This lower half of a toy quadcopter's battery case carries a 20 × 35 × 8 pouch cell, which may be 0.5 wider, and locks into the craft's tail. From the floor at mid-craft (mm, nose −y), the bay has its floor at z 7.5, sides at x ±11.6 and a stop at y −18.5. From y 8 it widens to ±15.35, up to z 15.4, and lips at y 22.8 to 24.5 narrow its mouth to ±14.4. A rib on the bay's floor, 1.2 wide and up to z 10.6, runs back to y −13.9. The upper half, of ABS, is joined on for good at z 15.2, with two 1.2 pins reaching down 1.8 at (±6.2, −15.3); a socket with a 5.6 × 2.8 waist sits in the front wall, centred on that joint. Under 5 N from the fingers must free the case, while a fall of 0.8 m with its 14 g must not. Yearly need: 200,000.

The tray must lock in by itself and join the upper half for good. ABS is springy and welds well to ABS, so it suits both. Walls of 1.05 leave 20.8 inside for a cell of up to 20.5.

Each side has a spring arm 18.8 long, 1.3 thick and 5.9 high, standing 1.4 off the wall. Its hook goes in on a 20° ramp and holds with a square face, about 0.7 behind the lip, so a pull does not cam it loose. Freeing it takes about 1.6 N at the grip ribs, some 17 from the root: 1.6 × 17.2 × 0.65/1.08 = 17 MPa, well within ABS. The wall stops the arm before it is bent too far.

A groove 1.9 wide under the nose clears the bay's rib, with a hump inside to keep the cell closed in. Two holes take the upper half's pins, and two tongues at the rear locate its other end. The rim carries the weld: a moulded ridge along its middle, 0.6 wide at its foot, 0.05 at its tip and 0.3 high. Its section of 0.65/2 × 0.3 = 0.098 mm² melts down to a layer 1 wide and 0.1 thick, which lets the upper half sink to z 15.2. A flat rim 1 wide would meet the upper half on 20 times the tip's width, and melt late and unevenly. The model shows the tray as it leaves the mould, with the ridge whole.

The model, in build123d:

```python
"""Battery tray."""

import functools
import math
from build123d import *

DRAFT = 1  # degrees, on most moulded walls
SLOPE = math.tan(math.radians(DRAFT))
PLAY = 0.1
BELLY_Z, BELLY_WALL = 6.7, 0.8
BELLY_TAIL = 24
LIP = 1.2
KEY_WIDTH, KEY_TOP, KEY_END, KEY_PLAY = 1.2, 10.6, -13.9, 0.35  # a square-ended rib enters a groove in the module's nose, and stops an upturned module short of the craft's contact pins, which enter the socket
PACK_Z = BELLY_Z + BELLY_WALL + PLAY
PACK_WIDTH = 22.9
PACK_WALL = 1.05
PACK_FRONT, PACK_SHOULDER, PACK_REAR, PACK_NOSE, PACK_CHAMFER = -18.5, -13, 25.6, 13, 0.7
PACK_SPLIT, PACK_DRAFT, DOWEL_D, DOWEL_LENGTH = 15.2, 0.6, 1.2, 1.8
TONGUE_X, TONGUE = 7, (1, 1.1)  # two tongues at the tray's rear; with its own dowels they locate the lid for welding
DIRECTOR, WELD = (0.6, 0.05, 0.3), (1, 1, 0.1)  # base, tip and height of the ridge on the tray's rim, and of the layer that it melts down to
TRAY_RIM = PACK_SPLIT - WELD[2]
LATCH_ROOT, LATCH_TIP, LATCH_Z, LATCH_THICK, LATCH_GAP = 8.4, 28.5, 9.2, 1.3, 1.4  # a spring arm on each side of the tray
HOOK, HOOK_LAND, HOOK_RAMP, HOOK_Y = 1, 0.5, 20, BELLY_TAIL - LIP - 2 * PLAY  # a shallow ramp going in, and a square face against coming out
LATCH_X = PACK_WIDTH / 2 + LATCH_GAP
GRIP_D, GRIP_PITCH, GRIPS = 1.2, 1.7, 2
PACK_SOCKET = (5.6, 5, 2.8)


def turned(*profile):
    """A solid of revolution about z from (radius, z) corners; a third number rounds that corner."""
    with BuildPart() as part:
        with BuildSketch(Plane.XZ) as section:
            Polygon(*[p[:2] for p in profile], align=None)
            for r, z, radius in (p for p in profile if len(p) == 3):
                fillet(section.vertices().sort_by_distance((r, z, 0))[0], radius)
        revolve(axis=Axis.Z)
    return part.part


def boss(d, z0, z1):
    """A round post that is d across at z0 and narrows toward z1."""
    return turned((0, z0), (d / 2, z0), (d / 2 - SLOPE * abs(z1 - z0), z1), (0, z1))


def tapered(length, width, z0, z1, radius=0):
    """A block of that plan at z0, drafted toward z1."""
    with BuildPart() as part:
        with BuildSketch(Plane((0, 0, z0), x_dir=(1, 0, 0), z_dir=(0, 0, z1 - z0))):
            RectangleRounded(length, width, radius) if radius else Rectangle(length, width)
        extrude(amount=abs(z1 - z0), taper=DRAFT)
    return part.part


def pack_plan(inset):
    with BuildSketch() as plan:
        side = [(PACK_NOSE / 2, PACK_FRONT), (PACK_WIDTH / 2, PACK_SHOULDER), (PACK_WIDTH / 2, PACK_REAR)]
        Polygon(*side, *[(-x, y) for x, y in side[::-1]], align=None)
        fillet(plan.vertices(), PACK_WALL + 0.4)
        if inset:
            offset(amount=-inset)
    return plan.sketch


def pack_form(inset, z0, z1):
    """The module's outline less an inset, drafted from z0 toward z1."""
    with BuildPart() as form:
        with BuildSketch(Plane((0, 0, z0), x_dir=(z1 - z0, 0, 0), z_dir=(0, 0, z1 - z0))):
            add(pack_plan(inset))
        extrude(amount=abs(z1 - z0), taper=PACK_DRAFT)
        end = form.faces().sort_by(Axis.Z)[-1 if z1 > z0 else 0].edges()
        fillet(end, 0.25) if inset else chamfer(end, PACK_CHAMFER)
    return form.part


def socket_window():
    with BuildPart() as window:
        with Locations((0, PACK_FRONT, PACK_SPLIT)):
            Box(PACK_SOCKET[0] + PLAY, 2 * PACK_WALL + 0.2, PACK_SOCKET[2] + PLAY)
    return window.part


def pack_half(outside):
    """A shell from the split line to the module's underside or top, with its half of the socket's window."""
    with BuildPart() as half:
        add(pack_form(0, PACK_SPLIT, outside))
        add(pack_form(PACK_WALL, PACK_SPLIT, outside - math.copysign(PACK_WALL, outside - PACK_SPLIT)), mode=Mode.SUBTRACT)
        add(socket_window(), mode=Mode.SUBTRACT)
    return half.part


def latch():
    """The spring arm on the +x side of the tray, with its hook and the ribs that the fingers pinch."""
    wall, out = (PACK_WIDTH - PACK_WALL) / 2, LATCH_X + LATCH_THICK
    ramp = HOOK_Y - HOOK_LAND - HOOK / math.tan(math.radians(HOOK_RAMP))
    with BuildPart() as arm:
        with BuildSketch(Plane.XY.offset(PACK_SPLIT)) as plan:
            Polygon((wall, LATCH_ROOT), (out, LATCH_ROOT), (out, ramp), (out + HOOK, HOOK_Y - HOOK_LAND), (out + HOOK, HOOK_Y), (out, HOOK_Y), (out, LATCH_TIP), (LATCH_X, LATCH_TIP),
                    (LATCH_X, LATCH_ROOT + LATCH_THICK), (wall, LATCH_ROOT + LATCH_THICK), align=None)
            fillet(plan.vertices().sort_by_distance((LATCH_X, LATCH_ROOT + LATCH_THICK, 0))[0], LATCH_GAP / 2)
            fillet(plan.vertices().sort_by_distance((out, LATCH_ROOT, 0))[0], LATCH_GAP / 2 + LATCH_THICK)
        extrude(amount=LATCH_Z - PACK_SPLIT, taper=PACK_DRAFT)
        with Locations([(out - PLAY, LATCH_TIP - GRIP_D / 2 - 2 * PLAY - k * GRIP_PITCH) for k in range(GRIPS)]):
            add(boss(GRIP_D, PACK_SPLIT, LATCH_Z))
    return arm.part


def key_groove(wall):
    """The groove under the module's nose, or with a wall the hump over it."""
    end = KEY_END + KEY_PLAY + wall
    with BuildPart() as groove:
        with Locations((0, (PACK_FRONT - 1 + end) / 2)):
            add(tapered(KEY_WIDTH + 2 * (KEY_PLAY + wall), end - PACK_FRONT + 1, PACK_Z, KEY_TOP + KEY_PLAY + wall))
    return groove.part


def pack_pegs(grow, z0, z1):
    """Two round posts in the module's nose, or the holes in them, which take the lid's dowels."""
    with BuildPart() as pegs:
        with Locations([(side * (PACK_NOSE / 2 - 0.3), PACK_SHOULDER - 2.3) for side in (-1, 1)]):
            add(boss(DOWEL_D + grow, z0, z1))
    return pegs.part


def rim_ridge(base, tip, height):
    """A ridge along the middle of the case's rim, from one side of the socket's window round to the other."""
    with BuildPart() as ridge:
        for z, width in ((TRAY_RIM, base), (TRAY_RIM + height, tip)):
            with BuildSketch(Plane.XY.offset(z)):
                add(pack_plan((PACK_WALL - width) / 2))
                add(pack_plan((PACK_WALL + width) / 2), mode=Mode.SUBTRACT)
                with Locations((0, PACK_FRONT)):
                    Rectangle(PACK_SOCKET[0] + 1, 4 * PACK_WALL, mode=Mode.SUBTRACT)
        loft(ruled=True)
    return ridge.part


def tray_with(ridge):
    with BuildPart() as hump:
        add(key_groove(PACK_WALL))
        add(pack_form(PACK_WALL / 2, PACK_SPLIT, PACK_Z + PACK_WALL / 2), mode=Mode.INTERSECT)
    with BuildPart() as tray:
        add(pack_half(PACK_Z))
        add([latch(), latch().mirror(Plane.YZ)])
        add(hump.part)
        add(key_groove(0), mode=Mode.SUBTRACT)
        add(pack_pegs(2.3, PACK_Z + PACK_WALL / 2, PACK_SPLIT))
        add(pack_pegs(PLAY, PACK_SPLIT, PACK_Z + PACK_WALL), mode=Mode.SUBTRACT)
        split(bisect_by=Plane.XY.offset(TRAY_RIM), keep=Keep.BOTTOM)
        with Locations([(side * TONGUE_X, PACK_REAR - PACK_WALL - (TONGUE[1] + PLAY) / 2) for side in (-1, 1)]):
            add(tapered(TONGUE[0] + 3 * PLAY, TONGUE[1] + 6 * PLAY, PACK_Z + PACK_WALL / 2, TRAY_RIM))
            add(tapered(*TONGUE, TRAY_RIM, PACK_SPLIT + DOWEL_LENGTH))
        add(ridge)
    return tray.part


@functools.cache
def make_battery_tray():
    """As it leaves the mould, with the energy director that welding melts down."""
    return tray_with(rim_ridge(*DIRECTOR))


result = make_battery_tray()
```
